The lid closes a toy car's track arm, supports the gears in it and carries a side cover further out. Heights are from the arm's rim, positions from its centre. The lid lies on a ledge at -1.5 mm, in an opening shaped like a dog bone: ends of 24 mm radius at 41.1 each way, and a waist 32.5 wide.

Screw bosses end at -3.3, at 10.4 to each side and 55.7 to each end. Gear pins of 2 mm stand at 10.8 and 24.0 each way and end at -1.7. At 41.1 each way a 9 mm gear journal comes out. The gears on the pins and journals end at -6.1, the central one at -5.3. The cover's 5.85 mm sleeve sits at the centre, with its seat at 20.5. Sprockets of 62 mm diameter turn round the journals from 3.1 upward. A pull on the cover's edge, 28.4 mm from the centre, tilts it until the far edge lands on the sprockets, 0.8 mm below; this can load its screw with 134 N. Needed: 200,000 a year.

One ABS moulding does all three jobs. The plate is 1.5 mm thick and flush with the rim.

From its inner side, collars with 9.24 mm bores guide the two journals, and four small bosses hold the ends of the gear pins. All end at -5.9 mm, which leaves 0.2 mm to the gears.

The sprockets leave a gap of 20.2 mm between them, and the post for the cover rises there. It is 11.2 mm across at its foot, cored out from below to a wall of about 1.6 mm, and 5.6 mm at the top, with a pilot for a 2.3 mm screw. At 134 N the top section sees about 6 MPa of tension. Until its far edge lands, the cover also tilts by 0.8 / 28.4 = 0.028 and bends the post. If the slim top 8.4 mm takes all of that, its skin strains by 2.8 x 0.028 / 8.4 = 0.9 %, some 21 MPa at a modulus of 2200 MPa. Together that is about 27 MPa, and ABS yields at some 40.

That pull must not bow the plate, so two of the four screws sit right at the post's foot, 10.4 mm to each side. Two gussets brace the post and stand far enough apart for a screwdriver to reach those screws.

The model, in CadQuery:

```python
"""Arm lid. The arm's rim is at z = 48.5, the cover lies toward +z, and x runs along the arm from its centre."""

import math
import cadquery as cq

WALL = 1.5
FINE_DRAFT = 0.6
RUN = 0.2  # on the diameter, or endwise, between pieces that run
SCREW_SHORT = 8
PILOT, SCREW_HOLE, WELL = 1.9, 2.6, 4.9
WELL_BOSS = 7.4
PIN = 2  # ISO 2338
ARM_MODULE = 0.6
CENTRE_TEETH, IDLER_TEETH, HUB_TEETH = 14, 22, 36
HUB_SHIFT = -0.5
INNER_IDLER = ARM_MODULE * (CENTRE_TEETH + IDLER_TEETH) / 2
OUTER_IDLER = INNER_IDLER + ARM_MODULE * IDLER_TEETH
AXLE = OUTER_IDLER + ARM_MODULE * ((IDLER_TEETH + HUB_TEETH) / 2 + HUB_SHIFT)
IDLERS = (-OUTER_IDLER, -INNER_IDLER, INNER_IDLER, OUTER_IDLER)
ARM_GEARS_AT, ARM_GEAR_WIDTH, GEAR_HUB = 38, 4, 0.4
ARM_END = 48.5
DRUM_R = 25
WAIST = 17.2
HUB_JOURNAL = 9
LID_AT = ARM_END - WALL
WAIST_SCREW, END_SCREW = 10.4, AXLE + 14.6  # two screws hold the foot of the cover's post, two the lid's ends
LID_SCREWS = [(0, -WAIST_SCREW), (0, WAIST_SCREW), (-END_SCREW, 0), (END_SCREW, 0)]
LID_BOSS_AT, LID_SEAT = 45.2, 46.5
POST, POST_END = 5.6, 69


def lean(height, angle):
    return abs(height) * math.tan(math.radians(angle))


def fin(points, x0, x1, draft):
    """A side view (y, z) drawn from x0 to x1; both sides lean in as they rise from z = 0."""
    sides = [
        cq.Wire.makePolygon([cq.Vector(x + way * z * lean(1, draft), y, z) for y, z in points], close=True)
        for x, way in ((x0, 1), (x1, -1))
    ]
    return cq.Workplane(obj=cq.Solid.makeLoft(sides, True))


def post(d, z0, z1, draft=FINE_DRAFT):
    """A round boss or hole, d across at z0, that narrows toward z1 by the draft."""
    foot, way = cq.Vector(0, 0, z0), cq.Vector(0, 0, z1 - z0)
    if draft:
        tip = d / 2 - lean(z1 - z0, draft)
        solid = cq.Solid.makeCone(d / 2, tip, abs(z1 - z0), foot, way)
    else:
        solid = cq.Solid.makeCylinder(d / 2, abs(z1 - z0), foot, way)
    return cq.Workplane(obj=solid)


def bore(d, z0, z1, draft=0.0, lead=0.3):
    """A hole, d across at z0, that runs to z1 and has a lead-in at z0."""
    lead_in = post(d + 2 * lead, z0, z0 + math.copysign(lead + 0.1, z1 - z0), 45)
    return post(d, z0, z1, draft).union(lead_in)


def place(shape, points):
    """Copies of a shape at the given (x, y) points."""
    return cq.Workplane("XY").pushPoints(points).eachpoint(lambda loc: shape.val().moved(loc))


def dog_bone(r, waist, z):
    """The arm's outline at z: two drums, joined by hollow arcs that leave a waist."""
    hollow = (AXLE**2 + waist**2 - r**2) / (2 * (r - waist))
    x, y = AXLE * hollow / (r + hollow), (waist + hollow) * r / (r + hollow)
    return (
        cq.Workplane("XY", origin=(0, 0, z))
        .moveTo(x, -y)
        .threePointArc((AXLE + r, 0), (x, y))
        .threePointArc((0, waist), (-x, y))
        .threePointArc((-AXLE - r, 0), (-x, -y))
        .threePointArc((0, -waist), (x, -y))
        .close()
        .val()
    )


def arm_body(levels):
    """A solid through outlines, each given by its z and how far it lies inside the arm's outer edge."""
    outlines = [dog_bone(DRUM_R - inset, WAIST - inset, z) for z, inset in levels]
    return cq.Workplane(obj=cq.Solid.makeLoft(outlines, True))


# Closes the arm and carries the outer cover on its post
thrust = ARM_GEARS_AT + ARM_GEAR_WIDTH + GEAR_HUB + RUN
drums = [(AXLE, 0), (-AXLE, 0)]
idlers = [(x, 0) for x in IDLERS]

lid = arm_body([(LID_AT, 1.15), (ARM_END, 1.2)])
lid = (
    lid.union(place(post(HUB_JOURNAL + 3.4, LID_AT, thrust, 1), drums))
    .cut(place(bore(HUB_JOURNAL + RUN + 0.04, thrust, ARM_END, FINE_DRAFT), drums))
    .union(place(post(4.8, LID_AT, thrust, 1), idlers))
    .cut(place(bore(PIN + 0.14, thrust, LID_AT + 0.2, FINE_DRAFT), idlers))
    .union(place(post(WELL_BOSS, LID_AT, LID_BOSS_AT, 1), LID_SCREWS))
    .cut(place(post(WELL, LID_SEAT, ARM_END, -1), LID_SCREWS))
    .cut(place(post(SCREW_HOLE, LID_BOSS_AT, ARM_END, 0), LID_SCREWS))
)

shoulder = POST_END - SCREW_SHORT - 1
cover_post = (
    cq.Workplane("XZ")
    .polyline([
        (0, ARM_END),
        (5.6, ARM_END),
        (4.8, shoulder),
        (POST / 2 + 0.1, shoulder + 0.6),
        (POST / 2, POST_END - 0.4),
        (POST / 2 - 0.4, POST_END),
        (0, POST_END),
    ])
    .close()
    .revolve(360, (0, 0, 0), (0, 1, 0))
)

rise = shoulder - 2 - ARM_END
gusset = [(-15, -0.2), (15, -0.2), (14.6, 1), (3, rise), (-3, rise), (-14.6, 1)]
gussets = (
    fin(gusset, WELL / 2 + 0.3, WELL / 2 + 1.6, FINE_DRAFT)
    .translate((0, 0, ARM_END))
    .mirror("YZ", union=True)
)

lid = (
    lid.union(cover_post)
    .union(gussets)
    .cut(post(8.2, LID_AT, shoulder - WALL, 4))
    .cut(bore(PILOT, POST_END, shoulder - 2, FINE_DRAFT))
)

result = lid
```
